Rear half of a toy robot's torso. Children must see the gears inside. 100,000 a year. x sideways, y rearward, z above the floor, in mm.

- Front half: meets at y 10, 52 wide at the shoulders; 4.6 mm bosses end at y 10.8, (x, z) = (±20.5, 113.2), (±17.5, 75.5); 2.3 mm screws from behind.
- Arms: 9.4 mm journals along x at y 10, z 102.5, up to the arms at x ±33.7. Inside, 13 mm sleeves end at x ±21.6, borne in front at ±20.5.
- Neck: 27 across, axis y 12.5, rear key 2 wide; torso top z 119.5.
- Inner case: back at y 31, 5.2 mm holes at (±9.2, 88).
- Hood's deck: z 54.8 to 57, opening 42.9 wide; it carries the torso. Tail cover closes it at y 35.6.

A hand, 44.5 out, may be pulled with 90 N. It must survive falls of 850 mm.

Clear, tough and screwed together: that means polycarbonate, moulded in a polished tool with 1.5 mm walls. Wells, pegs and ribs all point along y, and the collars and the neck's hole open toward the front half, so the mould needs no slides.

The shoulder is the hard spot. This half forms half of each collar, 14.6 mm outside and about 10 inside, out to x 33.4. An inner rib near x 18 also holds the sleeve. Pulled to the rear, the arm levers on the front half's bearing, so 90 N at 44.5 puts 168 N on this collar's end. With 7.4 mm of lever and 43 mm³ of section that is 29 MPa at the wall. Gussets at z 100 and 106, with webs in line inside, carry it into the shell.

Two hollow pegs enter the case's holes by 3 mm and keep it from shifting. At the waist, two ribs take the deck between them. The neck's hole runs straight back from the parting, with a notch for the key.

CAD program (CadQuery, mm):

```python
"""Torso rear."""

from math import cos, radians, sin, tan
import cadquery as cq

WALL, DRAFT, RIB_DRAFT, PLAY = 1.5, 1, 0.6, 0.2
CLEAR_D = 2.7
BOSS_D = 4.6
WELL_D, WELL_OUT, REGISTER = 5.2, 7.6, 0.8  # a well sinks the screw's head and cups the end of its boss
SPLIT_Y = 29
DECK_Z = 57
HOOD_WALL = 2.2
TORSO_Y, TORSO_HALF, TORSO_TOP, BELT_Z = 10, 26, 119.5, 67.5  # the halves part at TORSO_Y
WAIST_HALF, WAIST_REAR, WAIST_LOW = 21.2, 35.5, 52
PACK_Y = 40
TORSO_SCREWS = [(20.5, 113.2), (17.5, 75.5)]
SHOULDER_COLLAR_D, SIDE_FINS = 14.6, (82, 88, 94, 100, 106)
CASE_REAR = 31
CASE_SCREWS = [(9.2, 88), (9.2, 56.3)]
CASE_LAMP_Z = 100
NECK_Y = 12.5
NECK_R = 13.5
SHOULDER_Z = 102.5
SLEEVE_END = 21.6
SLEEVE_D = 13
JOURNAL_D = 9.4
ARM_X = 44.5
BLOCK_IN = 10.8
COLLAR_END = ARM_X - BLOCK_IN - 0.3


def both(half):
    """A body and its mirror image."""
    return half.union(half.mirror("YZ", (0, 0, 0)))


def pin(d, start, end, at, draft):
    """A round post along y, d across at its start; it narrows toward the end by the draft."""
    r, length = d / 2, end - start
    return cq.Workplane(obj=cq.Solid.makeCone(
        r, r - length * tan(radians(draft)), length, cq.Vector(at[0], start, at[1]), cq.Vector(0, 1, 0)))


def turned(corners, at):
    """A section of corners (radius, level) revolved about an axis along y."""
    return (cq.Workplane("XY", origin=(at[0], 0, at[1]))
            .polyline(corners).close().revolve(360, (0, 0, 0), (0, 1, 0)))


def rib(length, width, tip, at, angle=0):
    """A rib that grows from length x width at its tip toward the back."""
    grow = 2 * (PACK_Y - tip) * tan(radians(RIB_DRAFT))
    plane = cq.Plane((at[0], PACK_Y, at[1]), (cos(radians(angle)), 0, sin(radians(angle))), (0, -1, 0))
    return cq.Workplane(plane).rect(length + grow, width + grow).extrude(PACK_Y - tip, taper=RIB_DRAFT)


def beyond(point, normal, size=400):
    """All that lies on the side of a plane to which its normal points."""
    plane = cq.Plane(origin=point, normal=normal)
    return cq.Workplane(plane).box(size, size, size, centered=(True, True, False))


def pebble(facets, r, inset=0):
    """A block cut by facets (point, outward normal), mirrored about x = 0, with every edge rounded to r."""
    core = cq.Workplane("XY", origin=(0, 25, 90)).box(120, 120, 120)
    for point, normal in facets:
        for s in (1, -1) if normal[0] else (1,):
            n = cq.Vector(s * normal[0], *normal[1:]).normalized()
            core = core.cut(beyond(cq.Vector(s * point[0], *point[1:]) - n * r, n))
    solid = core.solids().val()
    return cq.Workplane(obj=solid.shell([], r - inset).fuse(solid))


def waist(low, high, inset=0):
    """The waist behind the torso's parting, drawn on past it."""
    def half(y):
        return WAIST_HALF - (y - TORSO_Y) * tan(radians(DRAFT)) - inset / cos(radians(DRAFT))

    front, rear = TORSO_Y - 8 + inset, WAIST_REAR - inset
    return (cq.Workplane("XY", origin=(0, 0, low))
            .polyline([(half(front), front), (half(rear), rear), (-half(rear), rear), (-half(front), front)]).close()
            .extrude(high - low)
            .edges("|Z").edges(">Y").fillet(8 - inset))


def torso_form(inset=0):
    y, lean = TORSO_Y, 0.035
    facets = [((0, y, TORSO_TOP), (0, lean / 2, 1)), ((22.5, y, 117.8), (0.5, lean, 1)),
              ((TORSO_HALF, y, 105), (1, lean, 0)), ((TORSO_HALF, y, 97), (1, lean, -0.14)),
              ((0, y, BELT_Z), (0, lean, -1)), ((0, y - 12, 0), (0, -1, 0)),
              ((0, WAIST_REAR + 0.5, 0), (0, 1, 0))]
    pack = [((0, PACK_Y, 0), (0, 1, 0)), ((15.5, PACK_Y, 0), (1, 0.15, 0)), ((0, PACK_Y, 111), (0, 0.3, 1)),
            ((0, PACK_Y, 72), (0, 0.3, -1)), ((0, 28, 0), (0, -1, 0))]
    return (pebble(facets, 4, inset)
            .union(waist(WAIST_LOW - 4, BELT_Z + 8, inset))
            .union(pebble(pack, 2.5, inset)))


def neck_hole():
    r, low, height = NECK_R + PLAY, TORSO_TOP - 2.5, 3.5
    plane = cq.Workplane("XY", origin=(0, 0, low))
    hole = plane.center(0, NECK_Y).circle(r).extrude(height)
    # straight back from the parting, with a notch for the neck's key
    mouth = (plane.polyline([(r + 0.05, TORSO_Y - 1), (r, NECK_Y), (-r, NECK_Y), (-r - 0.05, TORSO_Y - 1)]).close()
             .extrude(height))
    notch = plane.center(0, NECK_Y + (r + 1.6) / 2).rect(2.4, r + 1.6).extrude(height)
    return hole.union(mouth).union(notch)


def collar_bores():
    r, length = (JOURNAL_D + 0.5) / 2, COLLAR_END + 1 - SLEEVE_END
    return both(cq.Workplane(obj=cq.Solid.makeCone(
        r, r + length * tan(radians(RIB_DRAFT)), length,
        cq.Vector(SLEEVE_END, TORSO_Y, SHOULDER_Z), cq.Vector(1, 0, 0))))


def sleeve_ribs():
    """The inner bearings of the shoulders, on the levers' sleeves, and the webs that tie them to the wall.
    The rear webs take the sleeve's thrust."""
    x, low, high = 17.6, SHOULDER_Z - 9, TORSO_SCREWS[0][1]
    r, thrust = SLEEVE_D / 2 + 0.25, SLEEVE_END + PLAY
    room = (cq.Workplane("XY", origin=(0, TORSO_Y, SHOULDER_Z))
            .polyline([(0, 0), (0, r), (thrust, r), (thrust, JOURNAL_D / 2 + 0.7),
                       (thrust + 0.5, JOURNAL_D / 2 + 0.3), (thrust + 0.5, 0)]).close()
            .revolve(360, (0, 0, 0), (1, 0, 0)))
    ribs = rib(WALL, high - low, TORSO_Y, (x + WALL / 2, (low + high) / 2))
    for z in SIDE_FINS[-2:]:
        ribs = ribs.union(rib(TORSO_HALF - x - 1.2, 1.4, TORSO_Y, ((x + 1.2 + TORSO_HALF) / 2, z)))
    return both(ribs.intersect(torso_form(0.7)).cut(room))


def collar_gusset(z):
    # The shoulder's ribs, in line with the webs. They run out along the collar to bear a pull on the arm
    wall, reach = TORSO_HALF - 1.2, TORSO_Y + 17
    corner = (COLLAR_END - 1.1, TORSO_Y + 6.5)
    plan = (cq.Workplane("XY", origin=(0, 0, z - 1))
            .polyline([(wall, TORSO_Y), (COLLAR_END - 0.9, TORSO_Y), corner, (wall, reach)]).close()
            .extrude(2)
            .edges(cq.selectors.NearestToPointSelector((*corner, z))).fillet(1))
    slab = cq.Workplane("ZX", origin=(0, TORSO_Y, z)).rect(1.84, 80).extrude(reach - TORSO_Y, taper=RIB_DRAFT)
    return both(plan.intersect(slab))


def torso_half():
    """Shell, shoulder collars, and the two ribs between which the hood's deck slides."""
    end = SPLIT_Y - 2
    lean = (end - TORSO_Y) * tan(radians(RIB_DRAFT))
    r = SHOULDER_COLLAR_D / 2
    collar = (cq.Workplane("XY", origin=(0, TORSO_Y, SHOULDER_Z))
              .polyline([(TORSO_HALF - 1.2, 0), (TORSO_HALF - 1.2, r + 1.6), (TORSO_HALF - 0.9, r + 1.6),
                         (TORSO_HALF + 0.9, r), (COLLAR_END, r), (COLLAR_END, 0)]).close()
              .revolve(360, (0, 0, 0), (1, 0, 0))
              .edges(">X").fillet(0.4)
              .edges(cq.selectors.NearestToPointSelector((TORSO_HALF + 0.9, TORSO_Y, SHOULDER_Z))).fillet(1.5))
    half = torso_form().union(both(collar))
    for z in SIDE_FINS[-2:]:
        half = half.union(collar_gusset(z))
    flange = waist(WAIST_LOW - 1, DECK_Z + 3, -1.4)
    for low, high in ((WAIST_LOW, DECK_Z - HOOD_WALL - 0.15), (DECK_Z + 0.05, DECK_Z + 2.2)):
        ledge = (cq.Workplane("YZ", origin=(-30, 0, 0))
                 .polyline([(TORSO_Y - 1, low), (end, low + lean), (end, high - lean), (TORSO_Y - 1, high)]).close()
                 .extrude(60))
        half = half.union(ledge.intersect(flange))
    return (half.cut(torso_form(WALL))
            .cut(beyond((0, TORSO_Y, 0), (0, -1, 0)))
            .cut(beyond((0, TORSO_Y - 1, WAIST_LOW), (0, tan(radians(RIB_DRAFT)), -1)))
            .union(sleeve_ribs())
            .cut(neck_hole()))


def well_hole(at, meet, mouth):
    """Counterbore, clearance hole, and the cup with its lead-in for the boss."""
    grow = (mouth - meet) * tan(radians(RIB_DRAFT))
    seat, cup, end = meet + WALL, BOSS_D / 2 + 0.1, meet - REGISTER - 0.1
    return turned([(0, mouth), (WELL_D / 2 + grow, mouth), (WELL_D / 2, seat), (CLEAR_D / 2, seat),
                   (CLEAR_D / 2, meet), (cup, meet), (cup + 0.3, end), (0, end)], at)


meet = TORSO_Y + REGISTER
torso = torso_half()

fins = cq.Workplane("XY")
for z in SIDE_FINS:
    fins = fins.add(
        cq.Workplane("YZ", origin=(18, 0, 0))
        .polyline([(TORSO_Y + 0.01, z - 0.9), (31, z - 0.55), (31, z + 0.55), (TORSO_Y + 0.01, z + 0.9)]).close()
        .extrude(12)
        .edges("|X").edges(">Y").fillet(0.5))
fins = fins.combine().intersect(torso_form(-0.7)).cut(torso_form(0.6))
torso = torso.union(both(fins))

for r, z in ((6, CASE_LAMP_Z), (3.5, 89)):
    torso = torso.union(turned([(r - 1, PACK_Y - 0.7), (r, PACK_Y - 0.7), (r - 0.1, PACK_Y + 0.7), (r - 0.9, PACK_Y + 0.7)], (0, z)))
torso = torso.union(both(pin(5, PACK_Y - 0.7, PACK_Y + 0.6, CASE_SCREWS[0], 10)))

# the tubes round the sunk screws, each with a rib toward the wall beside it
inside = torso_form(0.5)
for (x, z), angle in zip(TORSO_SCREWS, (55, -10)):
    well = pin(WELL_OUT, meet - REGISTER, PACK_Y, (x, z), -RIB_DRAFT)
    middle = (x + 4.5 * cos(radians(angle)), z + 4.5 * sin(radians(angle)))
    tie = rib(9, 7.1, meet - 0.3, middle, angle)
    torso = torso.union(both(well.union(tie).intersect(inside)))

# hollow pegs that enter the case's upper screw wells, and two pads behind its foot
peg = turned([(1.4, CASE_REAR - 3), (WELL_D / 2 - 0.25, CASE_REAR - 3), (WELL_D / 2 - 0.05, CASE_REAR - 2.4),
              (WELL_D / 2, CASE_REAR + 0.1), (3, CASE_REAR + 0.1), (3.1, PACK_Y - 1), (1.25, PACK_Y - 1)], CASE_SCREWS[0])
pad = pin(2.8, CASE_REAR + 0.1, WAIST_REAR - 1, (8, 62.5), -RIB_DRAFT)
torso = torso.union(both(peg)).union(both(pad))

torso = torso.cut(collar_bores())
for at in TORSO_SCREWS:
    torso = torso.cut(both(well_hole(at, meet, PACK_Y + 2)))

result = torso
```
